A spring-lifted wire gate turns on this pin, which moves up and down with it. Datum: top of the supporting plate, on the pivot axis; z up, mm.
- Plate: a bore 3.2 wide and 16.5 deep with a flat floor.
- Gate: a stainless 304 wire with a flattened eye, 1 thick, its hole 3.1 and its top face at z 6.5 when raised. The pin is joined to it permanently, with nothing standing above the eye.
- Spring, in the bore under the pin: outside 2.9, inside 2.1, 10.5 long with the gate raised. It must not buckle or slip past the pin.
- Stroke: 2.8 down, ended by this pin.
- Side load: 10 N at the eye.
- Wet cleaning, no grease. 500 a year.

The pin is welded to a 304 eye, so it is 304 too. It is turned from 3 mm bar, which fits the 3.1 eye and runs in the 3.2 bore without cutting the main diameter.

The full diameter is 12.5 mm long. Flush with the eye at z 6.5, it ends at z −6, exactly on top of the 10.5 mm spring. Six millimetres of it are then guided in the bore, and more when pressed.

Below the shoulder a tail, 1.8 mm thick and 7.7 mm long, runs inside the spring and keeps it straight. It ends 2.8 mm above the bore's floor and strikes there at the end of the stroke, so the spring is never crushed. A 0.2 mm chamfer leads it into the coils.

The side load bends the pin where it leaves the bore: 10 × 6 = 60 N·mm over 2.65 mm³, or 23 MPa.

CAD program (OpenSCAD, mm):

```openscad
// Gate pin. Its top, at z = 0, is welded flush in the eye.

$fn = 96;

COVER_Z = 182;
GATE_TOP = 188;
WIRE = 2.5;
EYE_T = 0.4 * WIRE;
GATE_PIN_D = 3;
GATE_PIN_TOP = GATE_TOP + EYE_T / 2;
GATE_PUSH = 2.8;
GATE_BORE_DEPTH = 16.5;
TAIL_D = 1.8;
TAIL_CHAMFER = 0.2;
SPRING_L = 10.5;
SPRING_Z = COVER_Z - GATE_BORE_DEPTH;
GATE_PIN_L = GATE_PIN_TOP - SPRING_Z - SPRING_L;
TAIL_L = SPRING_L - GATE_PUSH;

module pin() {
    rotate_extrude()
        polygon([
            [0, 0],
            [0, -GATE_PIN_L - TAIL_L],
            [TAIL_D / 2 - TAIL_CHAMFER, -GATE_PIN_L - TAIL_L],
            [TAIL_D / 2, -GATE_PIN_L - TAIL_L + TAIL_CHAMFER],
            [TAIL_D / 2, -GATE_PIN_L],
            [GATE_PIN_D / 2, -GATE_PIN_L],
            [GATE_PIN_D / 2, 0]
        ]);
}

pin();
```
